A small motor in a toy gearbox needs its first driving gear, 100,000 a year. Measured from the motor's front face, a boss stands 0.7 mm high and a knurled 1 mm shaft ends at 4.3 mm. The gear must drive a nylon wheel of 40 teeth, module 0.3, 20 degree pressure angle and profile shift -0.35, whose axis is 7.35 mm away and whose teeth lie between 2.55 and 3.95 mm from the motor's face. The ratio is 9:40. A fixed collar with a 3.9 mm bore surrounds the shaft, open only toward the wheel. The motor runs at up to 11,500 rpm and gives at most 0.79 mN m, at stall. The box is greased and closed.

The ratio fixes nine teeth, few enough for the tool profile to cut into their roots. A shift of +0.35 modules reduces that, thickens the teeth and matches the wheel's -0.35, so the centre distance stays standard. I shorten the tips to 0.85 module. The gear is then 3.4 mm across and clears the 3.9 mm collar.

Acetal runs well against nylon, and a moulded gear is far cheaper than a cut one at this volume. The load is small: 0.79 mN m at 1.35 mm is 0.6 N on the teeth.

The teeth are 2 mm wide, so they overlap the wheel by at least 0.25 mm at each side. Below them a 3 mm hub reaches to 0.3 mm above the motor's boss. It lengthens the grip on the shaft to 3.3 mm. The bore is 0.98 mm for a press fit, with about 0.6 mm of plastic between it and the tooth roots.

The model, in CadQuery:

```python
"""Motor pinion. Its shaft runs up the z axis, and the motor's front face lies at z = 2.6."""

import math
import cadquery as cq


def polar(radius, angle):
    return (radius * math.cos(math.radians(angle)), radius * math.sin(math.radians(angle)))


GRIP = 0.02
STAGES = [(0.3, 9, 40), (0.3, 9, 48), (0.4, 9, 45)]  # module, pinion, wheel: 118.5 to 1
SHIFT, BACKLASH = 0.35, 0.2  # in modules; the backlash comes off the wheels
TRAIN_WAYS = (200, 120, 200)
PINION_Z = (4.9, 6.9)
PINION_HUB = (3, 3.6)  # diameter, and height of its lower end
MOTOR_SHAFT_D = 1


def teeth(plane, module, count, shift, turn=0):
    """An involute spur gear's outline on a workplane, with a tooth pointing at turn."""
    pitch, alpha = module * count / 2, math.radians(20)
    base, root, tip = pitch * math.cos(alpha), pitch + (shift - 1.25) * module, pitch + (shift + (0.85 if shift > 0 else 1)) * module

    def half(r):
        press = math.acos(min(1, base / r))
        return math.degrees((math.pi / 2 + 2 * shift * math.tan(alpha) - BACKLASH * (shift < 0)) / count + math.tan(alpha) - alpha - math.tan(press) + press)

    start = max(base, root)
    middle = (start + tip) / 2
    for k in range(count):
        a = turn + 360 * k / count
        foot = polar(root, a - half(root))
        plane = plane.lineTo(*foot) if k else plane.moveTo(*foot)
        plane = (
            plane.lineTo(*polar(start, a - half(start)))
            .threePointArc(polar(middle, a - half(middle)), polar(tip, a - half(tip)))
            .lineTo(*polar(tip, a + half(tip)))
            .threePointArc(polar(middle, a + half(middle)), polar(start, a + half(start)))
            .lineTo(*polar(root, a + half(root)))
        )
    return plane.close()


hub = (
    cq.Workplane("XY")
    .workplane(offset=PINION_HUB[1])
    .circle(PINION_HUB[0] / 2)
    .extrude(PINION_Z[0] - PINION_HUB[1])
)

gear = (
    teeth(cq.Workplane("XY").workplane(offset=PINION_Z[0]), *STAGES[0][:2], SHIFT, TRAIN_WAYS[0] + 180)
    .extrude(PINION_Z[1] - PINION_Z[0])
    .union(hub)
    .faces(">Z")
    .workplane(origin=(0, 0, 0))
    .hole(MOTOR_SHAFT_D - GRIP)
)

result = gear
```
